We need 300 pale dial faces a year for a small pendant watch that is read at arm's length and has no numerals. Each lies on a thin brass plate in a 15.4 mm bore and shows through a 14 mm opening; a 1.2 mm pipe turns at its centre, the hands reach 4.2 and 5.8 mm from there, and the hour hand passes 0.6 mm in front of the plate, so face and whatever fixes it may take up 0.5 mm of that. It sits dry behind a crystal and carries no load beyond a 3 N spring that presses its rim against the case.

Pale acetate sheet gives the soft look and can be engraved and cut out by laser in one setting, face up. It is 0.4 mm thick. With a 0.05 mm glue line, that leaves 0.15 mm under the hour hand.

The disc is 15.1 mm across. It drops into the bore with 0.15 mm all round and rests on a rim 0.55 mm wide outside the 14 mm opening. The 1.6 mm centre hole clears the pipe by 0.2 mm.

Twelve equal ticks stand in for numerals. They are 0.15 mm wide and engraved 0.3 mm deep, so they hold a dark shadow, and 0.1 mm of sheet is left behind them. They run from about 5.3 to 6.7 mm from the centre: the minute hand reaches into them, the hour hand stops short, and the case's edge hides none of them.

The part in OpenSCAD (millimetres):

```openscad
// Dial face, drawn face down: the engraved front is at Z = 0, the back that is glued to the plate at Z = FACE_T.

$fn = 96;

DIAL_R = 7.55;
FACE_T = 0.4;
DIAL_HOLE = 1.6;
TICKS = 12;
TICK_R = 6;
TICK_L = 1.2;
TICK_W = 0.15;
TICK_DEPTH = 0.3;

eps = 0.01;

module face() {
    linear_extrude(FACE_T)
        difference() {
            circle(r = DIAL_R);
            circle(d = DIAL_HOLE);
        }
}

module ticks() {
    for (i = [0 : TICKS - 1])
        rotate(i * 360 / TICKS)
            translate([TICK_R, 0, -eps])
                linear_extrude(TICK_DEPTH + eps)
                    hull()
                        for (x = [-TICK_L / 2, TICK_L / 2])
                            translate([x, 0])
                                circle(d = TICK_W);
}

difference() {
    face();
    ticks();
}
```
